Inside each axle tube of a small four-wheeled robot, this part joins the gear motor to the bearing housing and keeps them in line. Measured outward from the gearbox's face: the motor has a 22 mm pilot 2.5 mm high and four M3 threads on a 28 mm circle; an 18 mm coupling turns from 4.5 to 17 mm, with a set screw at 8 mm that must be reached from the side at either 0 or 90 degrees; the housing's 34.96 mm spigot begins at 11 mm and its shoulder stands at 22 mm, with two opposite M4 radial screws at 15 mm, at 90 and 270 degrees, which come in through the tube's wall and pass the motor's torque to the tube. The tube's bore is 40 mm, the motor's peak torque 3 N m, and 40 are needed a year.

Motor and axle must share one line, so the 22.05 mm bore for the motor's pilot and the 35 mm bore for the spigot are turned in one chucking. The outside is 39.9 mm, which slides in the 40 mm tube and leaves a wall of 2.45 mm.

The floor is 4 mm thick, more than the pilot's height, and takes four M3 screws whose heads lie between coupling and wall. At 3 N m each carries 3,000 / (4 × 14) = 54 N sideways. The two M4 radial screws pass through 4.5 mm holes in the wall and take 3,000 / (2 × 20) = 75 N each.

Two 5 mm holes at 8 mm let a key through to the set screw, one for each position of the axle. The cup ends at 22 mm, against the housing's shoulder. I turn it from 6061 bar, which is light and quick to cut, and drill the holes in a jig.

The part in FreeCAD (millimetres):

```python
"""Motor cup."""

from math import cos, radians, sin
import FreeCAD as App
import Part
from FreeCAD import Vector

UP = Vector(0, 0, 1)
CLEAR = {3: 3.4, 4: 4.5}
WHEEL_TURNS = (0, 90)
MOTOR_PILOT = 22
MOTOR_PCD = 28
CARTRIDGE_D, CUP_BORE, CUP_FLOOR, CUP_L = 39.9, 35, 4, 22
SET_SCREW_Z, CARTRIDGE_SCREW_Z = 8, 15


def polar(r, angle, z=0):
    return Vector(r * cos(radians(angle)), r * sin(radians(angle)), z)


def section(corners):
    """Half the section of a turned piece, through corners (radius, z)."""
    points = [Vector(r, 0, z) for r, z in corners]
    return Part.Face(Part.makePolygon([*points, points[0]]))


def hole(at, along, d, depth):
    return Part.makeCylinder(d / 2, depth, at, along)


def inward(r, angle, z):
    """Where a radial hole starts, and its direction."""
    return polar(r, angle, z), polar(-1, angle)


CARTRIDGE_ANGLES = (90, 270)
MOTOR_SCREWS = [polar(MOTOR_PCD / 2, 45 + 90 * k) for k in range(4)]

outer = CARTRIDGE_D / 2
pilot = (MOTOR_PILOT + 0.05) / 2
bore = CUP_BORE / 2
MOTOR_CUP = [
    (pilot + 0.4, 0),
    (outer - 0.8, 0),
    (outer, 0.8),
    (outer, CUP_L - 0.4),
    (outer - 0.4, CUP_L),
    (bore + 0.5, CUP_L),
    (bore, CUP_L - 0.5),
    (bore, CUP_FLOOR),
    (pilot, CUP_FLOOR),
    (pilot, 0.4),
]
MOTOR_CUP_HOLES = [*[hole(p, UP, CLEAR[3], CUP_FLOOR + 1) for p in MOTOR_SCREWS],
                   *[hole(*inward(CARTRIDGE_D / 2, a, CARTRIDGE_SCREW_Z), CLEAR[4], 4) for a in CARTRIDGE_ANGLES],
                   *[hole(*inward(CARTRIDGE_D / 2, a, SET_SCREW_Z), 5, 4) for a in WHEEL_TURNS]]  # for the set screw's key

cup = section(MOTOR_CUP).revolve(Vector(0, 0, 0), UP, 360)
for cutter in MOTOR_CUP_HOLES:
    cup = cup.cut(cutter)

result = cup
Part.show(result)
```
